A cable of 3.5 mm climbs from a waist belt into a back panel, across an open gap of 95 mm, and needs a guide where it enters. With the panel's lower edge and the spine as datum, the cable rises 71 mm to the right. Inside the panel it turns off toward the spine from 27 mm above the edge. A strap's patch begins 84 mm from the spine and must stay clear. The cable has to slide lengthwise as the wearer bends, and to come out without tools before washing. A separate anchor further on takes any snag. The guide faces the clothing, which stands about 20 to 50 mm off it while the wearer is upright. Five a year.

The cable has to come out without tools, so I wrap it in self-gripping hook-and-loop tape instead of sewing a closed tube. The tape is 1 mm thick. One 14 mm face lies on the panel's skin and is sewn down; the rest folds round the cable and closes on itself with 8 mm of overlap, on the side toward the body. The clothing doesn't press on it there: the tape's own grip keeps it shut, and has only a loose cable to hold.

Inside, the flattened tube is 4.6 mm high, which leaves 1.1 mm for the 3.5 mm cable to slide. The sleeve is 61 mm long: 16 mm above the panel's edge for the seam, which ends before the cable turns, and 45 mm below it to cover about half the gap. Closed, it is 21 mm wide and clears the strap's patch by about 3 mm.

The part in CadQuery (millimetres):

```python
"""Loom sleeve, round the cable. z = 0 is the middle of its length and z points down: the panel's lower edge lies at z = -14.5.
x points away from the spine, with the cable at x = 3. The face at y = 6.1 lies on the panel's skin."""

import cadquery as cq

WEB_T = 1.5
CLOTH_T = 1
PLY = WEB_T + 0.1  # from one layer of a sewn lap to the next
SLEEVE_W = 14
SLEEVE_R = 2.8
SLEEVE_TOP = 16
SLEEVE_DROP = 45

CLOTH_PLY = CLOTH_T + PLY - WEB_T
width = SLEEVE_TOP + SLEEVE_DROP
half = CLOTH_T / 2

# hook-and-loop tape, its lap toward the body
right = SLEEVE_W - 4
left = right - SLEEVE_W
lap_end = left + SLEEVE_W - 2
skin_y = 2 * SLEEVE_R
lap_r = SLEEVE_R + CLOTH_PLY / 2
lap_y = skin_y - 2 * lap_r

result = (
    cq.Workplane("XY")
    # outer side of the cloth
    .moveTo(0, -half)
    .lineTo(right, -half)
    .threePointArc((right + SLEEVE_R + half, SLEEVE_R), (right, skin_y + half))
    .lineTo(left, skin_y + half)
    .threePointArc((left - lap_r - half, skin_y - lap_r), (left, lap_y - half))
    .lineTo(lap_end, lap_y - half)
    # back along the inner side
    .lineTo(lap_end, lap_y + half)
    .lineTo(left, lap_y + half)
    .threePointArc((left - lap_r + half, skin_y - lap_r), (left, skin_y - half))
    .lineTo(right, skin_y - half)
    .threePointArc((right + SLEEVE_R - half, SLEEVE_R), (right, half))
    .lineTo(0, half)
    .close()
    .extrude(width / 2, both=True)
)
```
